The roof of a machine enclosure is a 3 mm painted steel sheet, and a 26 kg water chiller stands on it, partly over a beam. The chiller's free side needs a stiffener under the sheet, running front to back between two frame rails with 1,078 mm clear between them. Reckon with 90 N near its middle. Looking from the front, the chiller's screw heads end 44 mm left of the stiffener's centreline and a lamp begins 40 mm right of it. Cables cross 29 mm below the sheet. The room below is humid, and 25 roofs are built a year.

Alone, a 400 mm strip of the 3 mm sheet would sag about 12 mm under 90 N. The rib must add depth, but only 29 mm is free.

A hat section folded from 2 mm DC01 suits the brake and welds to the sheet without holes. It is 40 mm wide and 25 mm deep, with a 16 mm foot at each side for spot welds. Over the feet it measures 72 mm, so it clears both lamp and screws.

Its second moment of area is about 23,000 mm⁴ without counting the roof. Then 90 x 1,078³ / (48 x 210,000 x 23,000) gives 0.5 mm of sag.

At 1,062 mm it ends 8 mm short of each rail, so the roof still lies flat on the frame. It is painted against the damp, but paint can't reach the hat's inside or the laps under its feet once it is welded on. Rib and sheet therefore get weldable zinc primer there first, and the feet's edges get a bead of sealant before the paint.

CAD program (build123d, mm):

```python
"""Roof rib, drawn upside down: its feet stand on z = 0, the underside of the roof sheet, and z points down in the machine. y runs from its front end to the back."""

import math
from collections import defaultdict, namedtuple
from build123d import *

Z = Vector(0, 0, 1)
CUT = Mode.SUBTRACT
RIB_Y = (90, 1152)
PITCH = {2.5: 0.45, 3: 0.5, 4: 0.7, 5: 0.8, 6: 1, 8: 1.25, 10: 1.5, 12: 1.75, 16: 2, 22: 1}
TAP_DRILL = {2.5: 2.05, 3: 2.5, 4: 3.3, 5: 4.2, 6: 5, 8: 6.8, 10: 8.5, 12: 10.2, 16: 14}
HOLES = defaultdict(list)


def frame(point, way=Z, x=None):
    """A place whose z points along way."""
    return Location(Plane(origin=point, z_dir=way) if x is None else Plane(origin=point, x_dir=x, z_dir=way))


def side(y):
    """The sketch plane across the part at y; its x and y are the part's x and z."""
    return Plane.XZ.offset(-y)


def outline(*points):
    """A face within the corners (x, y) or (x, y, radius)."""
    if sum(a[0] * b[1] - b[0] * a[1] for a, b in zip(points, points[1:] + points[:1])) < 0:
        points = points[::-1]
    with BuildSketch(mode=Mode.PRIVATE) as sketch:
        Polygon(*[p[:2] for p in points], align=None)
        for x, y, r in (p for p in points if len(p) > 2 and p[2]):
            fillet(sketch.vertices().sort_by_distance((x, y, 0))[0], r)
    return sketch.sketch


def across(sketch, y0, y1, draft=0, mode=Mode.ADD):
    """A side outline extruded from y0 to y1; it narrows by the draft on its way."""
    faces = (side(y0) * sketch).faces()
    return extrude([f if f.normal_at().Y * (y1 - y0) > 0 else -f for f in faces], abs(y1 - y0), taper=draft, mode=mode)


def drilled_depth(hole):
    """How deep a blind tapped hole is drilled at full size."""
    return hole.depth + 2 * PITCH[hole.d]


def drill(piece):
    """Cuts the holes that HOLES lists for this piece; the rib has none."""
    cutters = []
    for hole in HOLES[piece]:
        r, deep = hole.d / 2, -hole.depth
        if hole.kind == "tap":
            core, end = TAP_DRILL[hole.d] / 2, -drilled_depth(hole)
            contour = [(0, 0.5), (r, 0.5), (r, deep), (core, deep), (core, end), (0, end - 0.6 * core)]
        elif hole.kind in ("pin", "ream blind"):
            contour = [(0, 0.5), (r, 0.5), (r, deep), (0, deep - 0.6 * r)]
        elif hole.kind == "cone":
            contour = [(0, 0), (r, 0), (0, -r)]
        else:
            past = 0 if hole.kind == "sink" else 0.5
            contour = [(0, 0.5), (r, 0.5), (r, deep - past), (0, deep - past)]
        cutters.append(frame(hole.at, Vector(hole.way)) * Solid.revolve(Face(Wire.make_polygon([(x, 0, z) for x, z in contour])), 360, Axis.Z))
    if cutters:
        add(cutters, mode=CUT)


Fold = namedtuple("Fold", "t path")


def bend_radius(t):
    return t if t < 3 else math.ceil(2.5 * t) / 2


def folded(fold, y0, y1):
    """The sheet from y0 to y1."""
    t, r, points = fold.t, bend_radius(fold.t), [Vector(*p) for p in fold.path]
    ways = [(b - a).normalized() for a, b in zip(points, points[1:])]
    under, over = [], []
    for point, before, after in zip(points, ways[:1] + ways, ways + ways[-1:]):
        turn = before.cross(after).Z
        top = point + Z.cross(before + after) * (t / (1 + before.dot(after)))
        radii = (0, 0) if abs(turn) < 1e-6 else (r + t, r) if turn > 0 else (r, r + t)
        under.append((point.X, point.Y, radii[0]))
        over.append((top.X, top.Y, radii[1]))
    across(outline(*under, *over[::-1]), y0, y1)


def hat(t, width, height, foot):
    """A hat section that stands on z = 0; width and height are outside."""
    x = width / 2 - t
    return Fold(t, [(-x - t - foot, 0), (-x, 0), (-x, height - t), (x, height - t), (x, 0), (x + t + foot, 0)])


RIB_FOLD = hat(2, 40, 25, 16)
piece = "Roof rib"
fold = RIB_FOLD
y0 = 0
y1 = RIB_Y[1] - RIB_Y[0]

with BuildPart() as part:
    folded(fold, y0, y1)
    drill(piece)

result = part.part
```
